This bowl mixes drink powder with 92 °C water and pulls off its motor by hand for washing; measure from the upright panel's front face and the motor's level axis. The motor's spigot is 43.6 mm in diameter and runs from a 48 mm shoulder, 4.5 out, to its end 16 out, with a 2 mm O-ring in a groove of 40.6 floor diameter centred 10 out, and its whipper disc, 38 across, spins at 20,000 rpm at 23.5 to 25.5. Powder falls from two spouts that end 115 up, 41 out and 16 to each side; a 6 mm water jet sticks out 30 at 40 right and 98 up; a steam socket of 16.6 bore lies 99 up; a retaining cover sits 110.3 up with its lip 113.5 out; and the drink leaves downward by a hose of 8 bore. 600 a year.

The bowl joins a funnel, a whipping chamber and three pipe connections in a shape without joints that could trap milk.

The funnel is 110 mm across, centred 58 out with its rim 110 up, so it sits just under the cover and catches both spouts. Its cone falls at about 53 degrees. The jet enters 40 off centre, so the water swirls round the wall.

The chamber is about 43.5 mm inside, which leaves under 3 mm round the disc. The feed arrives in front of the disc, while the outlet lies 20 out, behind it and at the bottom, so all the drink must pass the disc.

The mouth is 43.9 mm at the O-ring and squeezes it by about 18 %. A 16 mm spigot enters the steam socket, draws off vapour and stops the bowl from turning.

Polypropylene takes hot water and food. Walls are about 2 to 2.4 mm with draft, 2.8 at the chamber's shoulder, 1.75 at the outlet's end, 1.5 at the chamber's rim and 1.4 at the steam spigot's tip, and the mould has a core for each of the five mouths.

The part in CadQuery (millimetres):

```python
"""Mixer bowl. From the panel's front face on the motor's axis, x runs right, y up and z out, so here BACK points up and FRONT down."""

import cadquery as cq

MIXER_SEAT = 44
FUNNEL_Y = -58
FUNNEL_D = 110
FUNNEL_H = 110
BOWL_OUTLET = (-45, 20)
JET = (40, 98)
JET_TIP = 30
STEAM_Z = 99
STEAM_D = 16


def turned(points, plane="XZ", origin=(0, 0, 0)):
    """A profile of (diameter, height), revolved about the y of a plane."""
    profile = cq.Workplane(plane, origin=origin).polyline([(d / 2, h) for d, h in points]).close()
    return profile.revolve(360, (0, 0, 0), (0, 1, 0))


FUNNEL = (0, 0, -FUNNEL_Y)
OUTLET = (0, 0, BOWL_OUTLET[1])
STEAM = (0, STEAM_Z, 0)

bowl = (
    turned([(0, 4.5), (MIXER_SEAT + 4.8, 4.5), (MIXER_SEAT + 3.4, 33.5), (28.4, 39), (24.6, 82), (0, 86)])
    .union(turned([(0, 0), (24, 0), (25, 32), (FUNNEL_D - 2, 88), (FUNNEL_D, FUNNEL_H), (0, FUNNEL_H)], "XY", FUNNEL))
    .union(turned([(0, -22), (11, -22), (10.5, BOWL_OUTLET[0]), (0, BOWL_OUTLET[0])], "XY", OUTLET))
    # the steam is drawn off under the rim by a spigot, whose socket keeps the bowl from turning
    .union(turned([(0, -10), (STEAM_D - 0.3, -10), (STEAM_D, 5), (0, 5)], origin=STEAM))
)

# hollow
bowl = (
    bowl
    .cut(turned([(0, 4.5), (MIXER_SEAT + 1.8, 4.5), (MIXER_SEAT, 7), (MIXER_SEAT - 0.9, 32), (24.2, 37), (20.6, 80.4), (0, 84)]))
    .cut(turned([(0, 4), (20, 4), (21, 33), (FUNNEL_D - 6, 89), (FUNNEL_D - 4, FUNNEL_H), (0, FUNNEL_H)], "XY", FUNNEL))
    .cut(turned([(0, -18), (6.5, -18), (7, BOWL_OUTLET[0]), (0, BOWL_OUTLET[0])], "XY", OUTLET))
    .cut(turned([(0, -10), (STEAM_D - 3, -10), (STEAM_D - 3.4, 9), (0, 9)], origin=STEAM))
    .cut(cq.Workplane("XY").center(*JET).circle(7.5 / 2).extrude(JET_TIP + 6))
)

result = bowl
```
